Fitters reach a cable joint inside a steel column through an opening of 124 x 204 mm, which must be closed in service. The opening has 10 mm corners and lies in a flat face that extends at least 95 mm to each side of its centre and 165 mm above and below. Four M4 threads stand around it, at 71 mm to each side and 111 mm up and down from the centre. The cover must take a hand leaning on it with 100 N, and its edges are open to the touch. It is opened rarely, indoors. The need is 300 a year.

A flat lid on the outside is enough, since the column's face is flat and there is room all round. It measures 160 x 240 mm, so it laps the opening by 18 mm on every side. The screws sit in the middle of that lap, 9 mm from both the lid's edge and the opening.

In 1.5 mm DC01 sheet a 100 N push at the centre gives 0.17 x 100 x 124² / (210,000 x 1.5³) = 0.4 mm, taking the lid as freely supported at the opening's edges. That needs no flange or bead, so the part is laser-cut and not bent.

The four holes are 4.5 mm, which leaves 0.5 mm of play for the threads. Corners of 6 mm radius and a 0.3 mm break on the outer edges, cut before powder coating, make it safe to handle and help the coat to hold there. The program does not draw this break, so the order for the lid must ask for it.

The part in OpenSCAD (millimetres):

```openscad
// Hatch.

$fn = 96;

CLEAR_M4 = 4.5;  // ISO 273 clearance hole
HATCH_L = 160;
HATCH_H = 240;
HATCH_LAP = 18;
SHEET = 1.5;
CORNER_R = 6;
eps = 0.01;

module grid(dx, dy) {
    for (x = [-dx / 2, dx / 2], y = [-dy / 2, dy / 2])
        translate([x, y, 0])
            children();
}

module plate(length, width, t, r) {
    linear_extrude(t)
        offset(r)
            square([length - 2 * r, width - 2 * r], center = true);
}

difference() {
    plate(HATCH_L, HATCH_H, SHEET, CORNER_R);

    grid(HATCH_L - HATCH_LAP, HATCH_H - HATCH_LAP)
        translate([0, 0, -eps])
            cylinder(d = CLEAR_M4, h = SHEET + 2 * eps);
}
```
